- Lines the pivot hole in the root of a folding propeller blade.
- Pivot: a shoulder screw, 5.97 mm in diameter.
- Blade root: glass-filled nylon, 6.8 mm thick, solid out to 15.6 mm diameter round the pivot. Its hole can be moulded to suit.
- A flat nylon washer, 12 mm across, lies on either face of the root and must bear on it squarely.
- Pull at full speed: 2.3 kN across the pivot. Keep the pressure on the blade's nylon below 40 MPa.
- The blade swings out as the rotor starts, and is folded by hand.
- Wet, outdoors, with pesticide.
- Yearly need: 2,400.

Bare nylon on the screw would see 2,300 / (6 x 6.8) = 56 MPa, over the limit. A 10 mm bush bears on the nylon over 6.2 mm, as its first 0.6 mm is tapered. That brings the pressure down to 2,300 / (10 x 6.2) = 37 MPa and still leaves 2.8 mm of solid nylon round it.

Phosphor bronze turns well on a stainless screw without grease and doesn't rust. The part is drilled, turned and parted off from bar.

The bore is 6.1 mm, so the blade swings freely. The outside is 10.08 mm, for a press fit in a 10 mm hole, and it tapers to 9.28 mm over the first 0.6 mm so that it enters without scraping the nylon. At 6.8 mm long it ends level with both faces of the root, so the washers lie flat.

CAD program (build123d, mm):

```python
"""Root bush."""

from build123d import *

ROOT_T = 6.8
ROOT_BUSH_D, ROOT_BUSH_PRESS, ROOT_BUSH_BORE = 10, 0.08, 6.1  # spreads the pull of 2.3 kN at full speed


def outline(points, radius=0):
    with BuildSketch(mode=Mode.PRIVATE) as sketch:
        Polygon(*points, align=None)
        if radius:
            fillet(sketch.vertices(), radius)
    return sketch.sketch


ROOT_BUSH_SEAT = (ROOT_BUSH_D + ROOT_BUSH_PRESS) / 2
ROOT_BUSH_PROFILE = [(ROOT_BUSH_SEAT - 0.4, 0), (ROOT_BUSH_SEAT, 0.6), (ROOT_BUSH_SEAT, ROOT_T)]
profile = [(ROOT_BUSH_BORE / 2, ROOT_T), (ROOT_BUSH_BORE / 2, 0), *ROOT_BUSH_PROFILE]

with BuildPart(mode=Mode.PRIVATE) as part:
    revolve(Plane.XZ * outline(profile), Axis.Z)

result = part.part
```
